Please design the cover for the service openings at the back of a steel portal. Fitters use these openings to reach anchor bolts, floor cables and beam bolts, perhaps once a year. Each opening is 260 square with corners of radius 60, in a flat painted wall 12.7 thick. Around it are four M6 threads, tapped through on a square of 290. The cover keeps out dust and hands, and someone may lean on it. It sits near the floor or overhead, so one person must be able to hold it while starting the screws, and its edges must not cut. 240 a year.

Nothing presses on this cover except a person, so weight and safe edges decide it. A flat plate of 3.04 S235, cut by laser, weighs about 2.4 kg: stiff enough to lean on over a 260 opening, and light enough to hold up with one hand.

It is 320 square. That overlaps the opening by 30 on each side and leaves 15 from the screws to the edge. The corners have a radius of 15, and the outer edge is broken by 0.5 all round, at the front and at the back. The front edge lies open to the hand. The back edge, if left as the laser cuts it, could cut the fingers that hold the cover up while the screws are started.

Four 6.6 holes on the 290 square take M6 screws with some play, so the painted wall needs no close positions. There is no fold and no gasket; dry indoor dust doesn't call for one. The plate is painted like the wall.

The model, in CadQuery:

```python
"""Hand hole cover."""

import cadquery as cq

CLEARANCE = {6: 6.6}  # ISO 273
THICK_SHEET = 3.04
EDGE_BREAK = 0.5  # on the cut edges of plates that lie open to the hand
HAND_COVER = 320

cover = (
    cq.Workplane("XY")
    .box(HAND_COVER, HAND_COVER, THICK_SHEET, centered=(True, True, False))
    .edges("|Z")
    .fillet(15)
    .faces("<Z or >Z")
    .edges()
    .chamfer(EDGE_BREAK)
    .faces(">Z")
    .workplane()
    .rect(HAND_COVER - 30, HAND_COVER - 30, forConstruction=True)
    .vertices()
    .hole(CLEARANCE[6])
)

result = cover
```
